We need the piece that ends the travel of a tipping stop pin at the base of a robot arm. The pin's shank is 40 mm across. Its collar, 72 across and 10 thick, rocks in a socket below your part. Take the floor of your seat as datum: the pin tips about a point 16 mm below it, and must come to rest at 18° whichever way it leans. The robot's drive pushes the pin 112 mm above the datum with up to 15.8 kN. A runaway at full speed strikes harder there: the pin, of tempered 42CrMo4, starts to bend at about 100 kN, may push back with up to about 173 kN as it bends, and then has to be replaced. Your part also has to keep the pin from being pulled out. The seat is a bore of 112.1 mm, 44 deep, in a heavy casting of ductile iron, with six M6 threads in its floor on a 96 mm circle. Dusty booth. 1,000 a year.

The pin can lean any way, so the stop is a cone, and a round piece turned from C45 bar gives it in one setting. The cone follows the pin's side at 18°: 53.9 mm across near the bottom, 81.1 at the mouth. The shank then lies along the whole slope instead of on one edge.

By levers, the drive's push presses the cone's mouth with about 15.8 × 128/60 = 34 kN. A runaway counts for more. The pin yields at 650 MPa or more and starts to bend over the mouth, 68 mm below the blow, at about 650 × 40³/6/68 = 102 kN. Its steel hardens as it bends and may reach 1,100 MPa, so the blow can grow to 1,100 × 40³/6/68 = 173 kN, and the mouth then takes 173 × 128/60 = 369 kN. The ring fills its seat, 112 across and 44 high, so the casting takes that at about 369,000/(112 × 44) = 75 MPa on average, and up to four times as much, 300 MPa, at the top edge. Ductile iron yields at about 250, so that edge may give a little, and the metal below then takes its share: yielding over its whole height, the seat would bear about 0.41 × 250 × 112 × 44 = 505 kN at the mouth. So the seat holds, and the screws don't carry the blow. The shank will dent the cone, so look at the ring and the top of its seat when the pin is replaced.

The small end reaches 9 mm in over the 72 collar and holds the pin down. At full tilt the collar's edge rises 15.9 mm above the pivot, just under the ring's face at 16. Six 6.6 mm holes pass the screws, with 4 mm of metal left between hole and cone at the mouth. Zinc plating keeps rust off.

CAD program (CadQuery, mm):

```python
"""Stop ring. Its cone ends the pin's tilt, and its underside lies over the pin's collar."""

import math
import cadquery as cq

LEAD = 0.4
PILOT_PLAY = 0.1
CLEAR = {3: 3.4, 4: 4.5, 5: 5.5, 6: 6.6, 8: 9, 10: 11, 12: 13.5, 16: 17.5, 20: 22, 30: 35}
STOP_PIN = (40, 155)
STOP_BOSS_TOP = 285
STOP_FLOOR = 200
STOP_MOUNT = (30, 20)
STOP_COLLAR = (72, 10)
STOP_RING = (112, 44)
STOP_CIRCLE = 96
STOP_TILT = 18

STOP_PIVOT = STOP_FLOOR + STOP_MOUNT[1] + STOP_COLLAR[1] / 2


def stop_cone(z):
    """The diameter that the tipped pin sweeps at height z over the robot's floor; the floor of the ring's seat lies at 241."""
    tilt = math.radians(STOP_TILT)
    return round(STOP_PIN[0] / math.cos(tilt) + 2 * (z - STOP_PIVOT) * math.tan(tilt) + PILOT_PLAY, 1)


STOP_MOUTH = stop_cone(STOP_BOSS_TOP)

outer, height = STOP_RING[0] / 2, STOP_RING[1]
throat = stop_cone(STOP_BOSS_TOP - height + 2) / 2

result = (
    cq.Workplane("XZ")
    .polyline([
        (throat + LEAD, 0),
        (outer - LEAD, 0),
        (outer, LEAD),
        (outer, height - LEAD),
        (outer - LEAD, height),
        (STOP_MOUTH / 2, height),
        (throat, 2),
        (throat, LEAD),
    ])
    .close()
    .revolve(360, (0, 0), (0, 1))
    # screws
    .faces(">Z")
    .workplane(origin=(0, 0, height))
    .polarArray(STOP_CIRCLE / 2, 0, 360, 6)
    .hole(CLEAR[6])
)
```
